Short hydraulic rams tilt the forks of a stacker. Each end of a ram is pinned between a pair of lugs that stand out from a flat steel beam. Design the lug; take the pin's axis as the datum.

- The beam's face lies 40 mm behind the axis.
- The ram's eye is 30 mm wide and 54 mm across, bored 25 mm for a 24.8 mm pin. It swings by up to 5°.
- A ram pushes with 39 kN, shared by its two lugs, thousands of times a year.
- The pin has a flange on one side, held by an M6 screw 21 mm from the axis, toward the beam. It must neither turn nor creep out.
- Both lugs of a pair must line up well enough for the pin to slide in by hand.
- The same lug should serve all eight places on a truck: 960 a year.

Half of 39 kN comes to each lug. On a 24.8 mm pin, 15 mm of plate bears 19,500 / (24.8 × 15) = 52 MPa, and the 56 × 15 mm root bears 23 MPa. Plain S355 plate is ample for both.

The lug is a straight tab with a rounded nose 27 mm beyond the axis, which leaves 14.5 mm of steel in front of the bore. Its sides run straight back to the beam for a full-height weld on each face.

Boring the pairs after welding would mean reaching between them on a large frame. I drill and ream each lug loose instead, then weld the pair on a short mandrel that holds the two bores in line. The bores are reamed to 25 mm, which leaves the pin 0.2 mm of play for what little the welds still pull.

Every lug gets the M6 hole for the pin's screw, though only one of each pair uses it. That keeps all eight alike, so none can be fitted in the wrong place.

The part in FreeCAD (millimetres):

```python
"""Ram lug."""

import FreeCAD as App
import Part
from FreeCAD import Vector

RAM_PIN = 25
RAM_LUG_T = 15
RAM_LUG_HALF = 28
RAM_LUG_REACH = 40
KEEPER_OUT = 8.5


def drill(piece, d, *spots):
    """Through holes in the piece that is being built."""
    for x, y in spots:
        piece = piece.cut(Part.makeCylinder(d / 2, RAM_LUG_T + 2, Vector(x, y, -1)))
    return piece


KEEPER_X = RAM_PIN / 2 + KEEPER_OUT

lug = Part.makeBox(RAM_LUG_REACH + 27, 2 * RAM_LUG_HALF, RAM_LUG_T, Vector(-RAM_LUG_REACH, -RAM_LUG_HALF, 0))
corners = [e for e in lug.Edges if e.CenterOfMass.x > 26.9 and abs(e.CenterOfMass.z - RAM_LUG_T / 2) < 0.01]
lug = lug.makeFillet(25, corners)
lug = drill(lug, RAM_PIN, (0, 0))
lug = drill(lug, 6, (-KEEPER_X, 0))

result = lug
Part.show(result)
```
